Cover for the steering electronics of an all-terrain wheelchair. The box below it is a plastic moulding, open at the top, with a rubber seal lying on its rim.

With the box's centre as origin, the seal is 156 x 84 mm outside, 3.5 mm wide and 1.5 mm thick, and should be squeezed by 0.3 mm all round. Six posts take 2.9 mm tapping screws: four at 80 mm along and 32 mm across, two at 0 along and 44 mm across. The posts' centres lie 2 mm outside the box's walls. Their tops are level with the rim, and the seal reaches over each with an ear of 4.5 mm radius and a 3.3 mm hole. All cables leave through the box's ends, so nothing passes through the top.

Dust, splashes and the odd dropped tool are to be expected; protection is IP54. A technician takes the cover off for service. We build 300 chairs a year, one cover each.

The seal only works if the cover stays flat between screws that are up to 81 mm apart. A sheet of 5052-H32 aluminium, 3.04 mm thick, is stiff for that span, light, and resists weather. Nothing has to stand up from it, so it is laser-cut flat and powder coated, with no tool to pay for at 300 a year.

The outline matches the seal, 156 x 84 mm with 5 mm corners. Six ears of 4.5 mm radius reach over the posts outside the walls, so no screw hole opens into the box. The 2.9 mm screws need 0.2 mm a side for the spread of moulded posts. Holes of 3.3 mm, like the seal's, would miss that: a powder coat of about 0.07 mm narrows them to 3.16 mm, which leaves 0.13 mm a side. So they are cut at 3.5 mm; coated, that leaves 0.23 mm a side, and the holes still lie outside the walls. There is no other opening.

CAD program (CadQuery, mm):

```python
"""Driver lid."""

import cadquery as cq

T3 = 3.04
DRIVER_BOX = (156, 84, 32)
LID_SCREWS = [(a * x, b * y) for a, x, y in ((1, 80, 32), (-1, 80, 32), (0, 0, 44)) for b in (1, -1)]

long, wide, _ = DRIVER_BOX

discs = cq.Workplane("XY").pushPoints(LID_SCREWS).circle(4.5).extrude(T3)

result = (
    cq.Workplane("XY")
    .box(long, wide, T3, centered=(True, True, False))  # 3.36 once powder coated
    .edges("|Z")
    .fillet(5)
    .union(discs)
    .faces(">Z")
    .workplane(origin=(0, 0, 0))
    .pushPoints(LID_SCREWS)
    .hole(3.5)
)
```
